A battery row pushes its two end plates apart, and one of these parts on each side ties them together. Datum: the middle of the row, at the cells' base.
- End plates: 124 mm wide, outer faces 270 mm from the middle, upright corners of radius 4 mm. The faces are flat from 38 to 58 mm off the row's centre line.
- Fixing: an M6 thread in each face, 48 mm off the centre line, 32 mm up.
- Sides: cell frames, 62 mm off the centre line, with ledges 30.2 mm apart, centred 32 mm up.
- Load: the two ties share 2 kN, and 3.5 kN when the cells swell.
- Room: 4 mm outside the frames; 11 mm beyond the plates, including bolt heads 6.8 mm high.
- Surroundings: cabin air, sometimes damp, -30 to 50 °C.
- Needed: 800,000 a year.

Each tie carries 1,750 N at worst. Steel of 30 x 2.66 mm sees only 1,750 / 80 = 22 MPa in tension, and at 1 kN it stretches 0.03 mm, so it hardly changes the row's force. The width fills the space between the frames' ledges.

The hooked ends decide the thickness. The plate should bear on each hook beside the bend, 5.3 mm from the strap's mid-plane: 1,750 x 5.3 / (30 x 2.66² / 6) = 262 MPa, or 284 MPa with the tension. S355 yields at 355 MPa. If the bolt took the load, 15.3 mm out, even 1,000 N would give 433 MPa. So the 4 mm inside bend follows the plate's corner, and a load test with swollen cells must confirm the hooks.

They reach 24 mm inward, as far as the plate's face is flat. The bolts, in 6.6 mm holes, keep them from slipping off.

A progressive die blanks the strip and wipes both ends down. Zinc plating guards it against damp air.

CAD program (build123d, mm):

```python
"""Restraint strap. The origin is in the middle of the row, 32 mm above the cells' base; x runs along the row and z points up."""

import math
from itertools import pairwise
from build123d import *

SIDES = (-1, 1)
M6_CLEAR = 6.6
STRAP_T = 2.66
CUT = Mode.SUBTRACT
STACK_HALF = 252
FRAME_HALF = 62
END_T = 18
STRAP_TIP = 38
STRAP_W = 30
STRAP_BEND = 4
STRAP_BOLT_Y = 48


def spans(points):
    """The straights and arcs of a closed outline of corners (u, v) or (u, v, radius): control points and weights."""
    corners = []
    for before, here, after in zip([points[-1], *points], points, [*points[1:], points[0]]):
        p = Vector(here[:2])
        a, b = (Vector(before[:2]) - p).normalized(), (Vector(after[:2]) - p).normalized()
        half = math.radians(a.get_angle(b)) / 2
        back = here[2] / math.tan(half) if len(here) > 2 else 0
        corners.append(([p + a * back, p, p + b * back], [1, math.sin(half), 1], back))
    out = []
    for (arc, weights, back), (following, _, _) in pairwise([*corners, corners[0]]):
        out += [(arc, weights)] * bool(back) + [([arc[2], following[0]], [1, 1])]
    return out


def curve(controls, plane=Plane.XY):
    p = [plane.from_local_coords(c) for c in controls]
    return Edge.make_line(*p) if len(p) == 2 else Edge.make_tangent_arc(p[0], p[1] - p[0], p[2])


def clockwise(points):
    return sum(a[0] * b[1] - a[1] * b[0] for a, b in pairwise([*points, points[0]])) < 0


def outline(points, plane=Plane.XY):
    """A sketch through corners (u, v) or (u, v, radius), facing as its plane does."""
    return Face(Wire([curve(controls, plane) for controls, _ in spans(points[::-1] if clockwise(points) else points)]))


def beside(path, distance):
    """The path moved to its right, its bends concentric."""
    ways = [(Vector(b[:2]) - Vector(a[:2])).normalized() for a, b in pairwise(path)]
    out = []
    for point, a, b in zip(path, [ways[0], *ways], [*ways, ways[-1]]):
        p = Vector(point[:2]) + Vector(a.Y + b.Y, -a.X - b.X) * (distance / (1 + a.dot(b)))
        out.append((p.X, p.Y, *(r + distance * math.copysign(1, a.cross(b).Z) for r in point[2:])))
    return out


def strip(path, thickness):
    """The section of a sheet that lies to the right of the path."""
    return [*path, *beside(path, thickness)[::-1]]


def bent(path, thickness, plane, width, corner, ends=(0, -1)):
    """A strip to the right of a path, half its width to each side of the plane, with round corners at its ends."""
    tips = [plane.from_local_coords((*path[k], s * width / 2)) for k in ends for s in SIDES]
    with BuildPart() as piece:
        extrude(outline(strip(path, thickness), plane), width / 2, both=True)
        fillet([e for e in piece.edges() if abs(e.length - thickness) < 1e-3 and any(e.distance_to(tip) < 1e-3 for tip in tips)], corner)
    return piece.part


def circles(plane, places, diameter):
    with BuildSketch(plane) as sketch:
        with Locations(*[p[:2] for p in places]):
            Circle(diameter / 2)
    return sketch.sketch


end, tip = STACK_HALF + END_T, STRAP_TIP
with BuildPart() as strap:
    add(bent([(end, tip), (end, FRAME_HALF, STRAP_BEND), (-end, FRAME_HALF, STRAP_BEND), (-end, tip)], STRAP_T, Plane.XY, STRAP_W, 4))
    extrude(circles(Plane.YZ, [(STRAP_BOLT_Y, 0)], M6_CLEAR), end + STRAP_T, both=True, mode=CUT)

result = strap.part
```
